- Rear half of a pool robot's lift-out filter; holds over 3 litres of debris behind six mesh panels, 0.4 mm thick.
- Datum: middle of the mouth's lower edge; y rearward, z up.
- The inlet shell closes the mouth: 236 wide, 160 high, wall 2.5. A rebate inside its edge, 1.3 deep and 2.3 long, takes a lip at the top and, from z 9 up, at the sides. It hinges on 3 mm pins at y 0, z -6.5; its lugs start at x ±107.3.
- The shell's hook, 15 wide, must catch behind an edge at y 13.5, z 167 to 169.
- Handle: 140 wide, 3 mm pins at y 12, z 165; pulls 55 N upward. It is 3.5 thick and, raised, must stop 21° forward of upright.
- Stay above a housing through (y, z) 63, 39; 73, 56; 85, 61; 176, 90. Limits: x ±130, y 190, z 180, and z 165 behind y 145.
- Blocked mesh: 7 kPa from inside.
- 20,000 a year.

The housing below decides the form: the floor climbs steeply to y 67, z 62, then gently to z 101 at the rear, which leaves at least 6 mm over the housing, most of it for ribs. The sides close from 118 to 109 mm half width, so the mould's core draws out through the mouth.

ABS is moulded round the mesh panels, which lie on that core; no glue or frames are needed. Walls are 2.5 mm, with 8 mm bars between the top and floor windows.

A cross rib behind the mouth reaches x ±112 and takes the handle's 27.5 N a side to the side walls. A small bridge gives the hook its edge.

The mouth must stay shut when the mesh is blocked. A 1.1 mm lip enters the shell at top and sides, a stiffer one of 1.8 mm laps its floor by 4 mm, and a rib under the front edge joins the hinge lugs.

The 7 kPa decides the bars. A top bar is 146 mm long and carries a strip 56 mm wide, 0.39 N/mm: even with clamped ends that bends it with 0.70 N m. With a single low rib of 1.8 mm it would see about 54 MPa, and ABS yields near 40; flat floor bars would fare worse. So each top and floor bar has two ribs, 2.5 mm thick, along the edges of its outer face, 4 mm high on top and 5 mm under the floor, and the upright between the side windows has one of 4 mm. Even with ends that are free to turn, the top bars then see 32 MPa at most, the floor bars 36 and the uprights 22. The floor keeps 1.7 mm over the housing, and rests on it if it sags further.

The folded handle lies on the top ribs, which allows them no more than 4 mm. They begin at y 23, behind the shell's hook, since that dips to within 2 mm of the top when it lets go; the top windows begin at y 28, so that the ribs are rooted in closed wall. Swung open under the basket, the shell meets the floor's ribs: its designer is asked to end its travel at 230°, not 236°.

The model, in CadQuery:

```python
"""Basket. The brief's datum lies at y -45, z 62 here: add 45 to y and take 62 off z to get the brief's figures."""

import math
import cadquery as cq

DRAFT = 0.7  # degrees
ROOT_R = 0.8  # at the roots of ribs and bosses, and between thin walls
CAN_WALL = 2.5
BASKET = [(-45, 118, 62, 222), (138, 109, 163, 209)]  # front and rear: y, half width, bottom, top
KNEE = (22, 124)  # y, z: its floor climbs over the housing
HINGE_LUG_X = 107
BASKET_RIBS = (-56, 0, 56)  # x of the bars between the windows
BAR_RIBS = (2.5, 2.55, 4, 5)  # two on each bar, against 7 kPa: thickness, distance from the bar's middle line, height on top and under the floor
MESH_T = 0.4
CAN_LIP = (1.1, 2, 72)  # thickness, reach and lower end of the basket's lip, which enters the shell
SILL_LIP = (1.8, 4, 113)  # thickness, reach and half length of the lip that laps the shell's floor
SILL_RIB = (-42, 57)  # front and underside of the rib that keeps the basket's floor straight between the hinge lugs
BRIDGE = (-41, -31.5, 229)  # y, y and underside of the bar that the shell's hook catches behind
BEAM = (112, 230)  # half length and top of the rib that carries a full filter from the handle's lugs to the sides
HANDLE_AT = (-33, 227)  # y, z
HANDLE = (70, 66)  # half width, height
HANDLE_STOP = (4.2, 6)  # ahead of its axis and above it: the edge that stops the raised handle
SHELL_HINGE = (-45, 55.5)  # y, z

PLAN = cq.Plane.named("XY")
SIDE = cq.Plane.named("YZ")  # outlines in y, z, drawn along +x
FRONT = cq.Plane.named("XZ")  # outlines in x, z, drawn along -y


def slope(degrees=DRAFT):
    return math.tan(math.radians(degrees))


def height_at(line, y):
    """The second coordinate of a polyline where its first is y."""
    (a, p), (b, q) = next(pair for pair in zip(line, line[1:]) if pair[1][0] >= y - 1e-9)
    return p + (q - p) * (y - a) / (b - a)


def oblong(x0, x1, y0, y1):
    return [(x0, y0), (x1, y0), (x1, y1), (x0, y1)]


def grown(points, by):
    """A polygon with every side moved outward; a corner's radius, its third figure, goes with it."""
    ring = [cq.Vector(p[0], p[1]) for p in points]
    turn = math.copysign(1, sum(a.cross(b).z for a, b in zip(ring, ring[1:] + ring[:1])))
    out = []
    for p, before, here, after in zip(points, ring[-1:] + ring, ring, ring[1:] + ring[:1]):
        a, b = (here - before).normalized(), (after - here).normalized()
        moved = here + cq.Vector(a.y + b.y, -a.x - b.x) * (turn * by / (1 + a.dot(b)))
        out.append((moved.x, moved.y, *[max(r + by * turn * math.copysign(1, a.cross(b).z), 0.3) for r in p[2:] if r]))
    return out


def outline(points, height=0, plane=PLAN):
    """A closed wire through (x, y) or (x, y, corner radius), at a height above the plane."""
    ring, corners = [cq.Vector(p[0], p[1]) for p in points], []
    for p, before, here, after in zip(points, ring[-1:] + ring, ring, ring[1:] + ring[:1]):
        r, a, b = p[2] if len(p) > 2 else 0, (before - here).normalized(), (after - here).normalized()
        half = math.acos(max(a.dot(b), -1)) / 2
        if r and half < 1.56:
            r = min(r, 0.47 * min((before - here).Length, (after - here).Length) * math.tan(half))
            corners.append((here + a * (r / math.tan(half)), here + (a + b).normalized() * (r / math.sin(half) - r), here + b * (r / math.tan(half))))
        else:
            corners.append((here,))
    edges = []
    for corner, following in zip(corners, corners[1:] + corners[:1]):
        if len(corner) > 1:
            edges.append(cq.Edge.makeThreePointArc(*corner))
        edges.append(cq.Edge.makeLine(corner[-1], following[0]))
    return cq.Wire.assembleEdges(edges).moved(cq.Location(plane) * cq.Location((0, 0, height)))


def rounded(points, radius):
    return [(p[0], p[1], radius) for p in points]


def prism(points, start, end, draft=0, plane=PLAN):
    """The outline drawn from start to end along the plane's normal, leaning inward by draft (outward, if negative)."""
    foot = outline(points, start, plane)
    if not draft:
        return cq.Solid.extrudeLinear(cq.Face.makeFromWires(foot), plane.zDir * (end - start))
    return cq.Solid.makeLoft([foot, outline(grown(points, -abs(end - start) * slope(draft)), end, plane)], True)


def inside_corners(part):
    """The edges at which two faces meet in a sharp hollow."""
    shape = part.val()

    def hollow(edge):
        middle = edge.positionAt(0.5)
        faces = edge.ancestors(shape, "Face").Faces()
        a, b = faces[0].normalAt(middle), faces[-1].normalAt(middle)
        if a.getAngle(b) <= math.radians(20):
            return False
        beside = middle + (b - a * a.dot(b)).normalized() * 0.02
        return faces[0].distance(cq.Vertex.makeVertex(*beside.toTuple())) < 0.01

    return part.edges().filter(hollow)


def basket_at(y, column):
    """Half width (1), bottom (2) or top (3) of the basket at y."""
    line = [(row[0], row[column]) for row in BASKET]
    return height_at([line[0], KNEE, line[1]] if column == 2 else line, y)


def basket_profile(inset=0):
    """Seen from the side: top front, bottom front, knee, bottom rear, top rear."""
    (front, _, floor, roof), (rear, _, low, high) = BASKET
    a, b, knee, c, d = grown([(front, roof), (front, floor), KNEE, (rear, low), (rear, high)], -inset)
    return [(front, height_at([a, d], front)), (front, height_at([b, knee], front)), knee, c, d]


def basket_body(inset=0):
    top_front, bottom_front, knee, bottom_rear, top_rear = basket_profile(inset)
    wires = []
    for y, bottom in (bottom_front, knee, bottom_rear):
        half = basket_at(y, 1) - inset
        wires.append(outline(rounded(oblong(-half, half, bottom, height_at([top_front, top_rear], y)), 4.5 - inset), -y, FRONT))
    return cq.Solid.makeLoft(wires, True)


def bays(y0, y1):
    """The four windows between the basket's ribs, in plan."""
    edges = lambda y: [-basket_at(y, 1) + 5, *BASKET_RIBS, basket_at(y, 1) - 5]
    return [rounded([(a + 4, y0), (b - 4, y0), (d - 4, y1), (c + 4, y1)], 2) for a, b, c, d in zip(edges(y0), edges(y0)[1:], edges(y1), edges(y1)[1:])]


def bar_ribs(x, tips, root):
    """The two ribs of the bar at x: their tips run through these (y, z), their roots lie so far above."""
    thick, apart, *_ = BAR_RIBS
    a, b = thick / 2, thick / 2 - abs(root) * slope()
    sections = lambda m: [outline([(m - a, z + root), (m + a, z + root), (m + b, z), (m - b, z)], -y, FRONT) for y, z in tips]
    return [cq.Solid.makeLoft(sections(m), True) for m in (x - apart, x + apart)]


def can_mouth(more=0):
    """The opening between shell and basket, with so much round it."""
    y, half, floor, roof = BASKET[0]
    return prism(grown(rounded(oblong(-half + CAN_WALL, half - CAN_WALL, floor, roof - CAN_WALL), 2), more), -y - 1, -y + CAN_LIP[1] + 0.3, 0, FRONT)


def mesh_panels():
    """Each panel of mesh: the plane of its outer face, which looks inward, and its outline there."""
    corners = basket_profile(CAN_WALL)
    at = lambda p, s: cq.Vector(s * (basket_at(p[0], 1) - CAN_WALL), p[0], p[1])
    # top, ramp, bottom, rear and side
    flats = [[at(a, 1), at(b, 1), at(b, -1), at(a, -1)] for a, b in zip([corners[4], *corners[1:4]], [corners[0], *corners[2:]])]
    flats.append([at(p, 1) for p in (corners[0], *corners[:0:-1])])
    panels = []
    for ring in flats:
        along = ring[1] - ring[0]
        normal = along.cross(ring[2] - ring[1]).normalized()
        plane = cq.Plane(ring[0] - normal * MESH_T, along, normal)
        panels.append((plane, rounded(grown([plane.toLocalCoords(p).toTuple()[:2] for p in ring], -2.5), 2)))
    return panels


(front, _, floor, roof), (rear, half, low, high), knee = *BASKET, KNEE[0]
y0, y1, bar = BRIDGE

basket = cq.Workplane(obj=basket_body())
basket = basket.union(prism(rounded(oblong(-BEAM[0], BEAM[0], y0, y0 + CAN_WALL), 1), roof - 1.5, BEAM[1], DRAFT))
basket = inside_corners(basket).filter(lambda e: e.positionAt(0.5).z > high).fillet(ROOT_R)
sill = oblong(2 - HINGE_LUG_X, HINGE_LUG_X - 2, SILL_RIB[0], SILL_RIB[0] + CAN_WALL)
basket = basket.union(prism(rounded(sill, 1), floor + 6, SILL_RIB[1], DRAFT))
basket = inside_corners(basket).filter(lambda e: e.positionAt(0.5).z < floor + 6).fillet(ROOT_R)

_, *keel, _ = basket_profile(-BAR_RIBS[3])  # the tips of the floor's ribs
for x in BASKET_RIBS:  # the top ribs start behind the shell's hook, which dips when it lets go
    ribs = bar_ribs(x, [(y, basket_at(y, 3) + BAR_RIBS[2]) for y in (front + 23, rear)], -8)
    ribs += bar_ribs(x, [(y, height_at(keel, y)) for y in (front + 4, keel[1][0], rear)], 8)
    for rib in ribs:
        basket = basket.union(rib)
for s in (1, -1):  # a rib on the upright between the side windows
    face = basket_at(knee, 1)
    upright = oblong(knee - BAR_RIBS[0] / 2, knee + BAR_RIBS[0] / 2, KNEE[1] + 5, basket_at(knee, 3) - 5)
    basket = basket.union(prism(upright, s * (face - 1), s * (face + BAR_RIBS[2]), DRAFT, SIDE))

basket = basket.union(prism(rounded(oblong(-11, 11, roof - 2.3, bar + 3), 1), -y0, -y1, DRAFT, FRONT))
basket = basket.cut(prism(oblong(-8, 8, roof + 0.1, bar), -y0, -y1, DRAFT, FRONT))

for s in (1, -1):
    y, z = HANDLE_AT
    lug = [(y - 5, roof - 2.2), (y + 6, roof - 2.6), (y + 4, z + 4, 3.5), (y - 5, z + 4.5)]
    stop = oblong(s * (HANDLE[0] - 5), s * (HANDLE[0] + 4.4), y - HANDLE_STOP[0] - 2, y - HANDLE_STOP[0])
    basket = (
        basket.union(prism(lug, s * (HANDLE[0] + 0.4), s * (HANDLE[0] + 4.4), 0, SIDE))
        .union(prism(stop, z + HANDLE_STOP[1], roof - 1.5, -DRAFT))
        .cut(cq.Workplane("YZ", origin=(s * HANDLE[0], y, z)).circle(3 / 2).extrude(s * 5))
    )
    y, z = SHELL_HINGE
    lug = [(y, z + 4.5), (y - 4, z + 4, 3), (y - 4, z - 4, 3.5), (y + 4.5, z - 4, 3.5), (y + 9, floor + 10), (y, floor + 2)]
    basket = (
        basket.union(prism(lug, s * HINGE_LUG_X, s * (HINGE_LUG_X - 4), 0, SIDE))
        .cut(cq.Workplane("YZ", origin=(s * (HINGE_LUG_X + 1), y, z)).circle(3.2 / 2).extrude(-s * 6))
    )

basket = basket.cut(basket_body(CAN_WALL))
basket = (
    inside_corners(basket)
    .filter(lambda e: e.positionAt(0.5).y > rear - CAN_WALL - 0.1 and e.positionAt(0.5).z < high)
    .fillet(CAN_WALL / 2)
)

lip = (
    cq.Workplane(obj=can_mouth(CAN_LIP[0]))
    .cut(can_mouth())
    .intersect(
        cq.Workplane("XY", origin=(0, front - CAN_LIP[1], CAN_LIP[2]))
        .box(400, CAN_LIP[1], 300 - CAN_LIP[2], centered=(True, False, False))
    )
)
basket = basket.union(lip)
(thick, reach, end), under = SILL_LIP, floor + CAN_WALL + 0.2
basket = basket.union(prism(oblong(-end, end, under, under + thick), -front - 2, -front + reach, DRAFT, FRONT))
lip_root = cq.Vertex.makeVertex(0, front + 1, under + thick)
basket = inside_corners(basket).sort(lambda e: e.distance(lip_root))[0].fillet(CAN_WALL / 2)

# the frame is moulded over the mesh, which lies flush in its inner faces
beds = [prism(shape, 0, 2 * MESH_T, 0, plane) for plane, shape in mesh_panels()]
for bed in [*beds, beds[-1].mirror("YZ")]:
    basket = basket.cut(bed)

windows = [prism(bay, high - 8, roof + 5) for bay in bays(front + 28, rear - 9)]
for span in ((front + 11, knee - 4), (knee + 5, rear - 9)):
    windows += [prism(bay, floor - 1, low + 8) for bay in bays(*span)]
for a, b in ((front + 9, knee - 3), (knee + 3, rear - 9)):
    side = [(a, basket_at(a, 2) + 11), (b, basket_at(b, 2) + 11), (b, basket_at(b, 3) - 9), (a, basket_at(a, 3) - 9)]
    windows += [prism(rounded(side, 2), s * (half - 5), s * 125, 0, SIDE) for s in (1, -1)]
windows += [prism(rounded(oblong(bay[0][0], bay[1][0], low + 8, high - 8), 2), -rear - 1, -rear + 3, 0, FRONT) for bay in bays(rear - 1, rear)]
for window in windows:
    basket = basket.cut(window)

result = basket
```
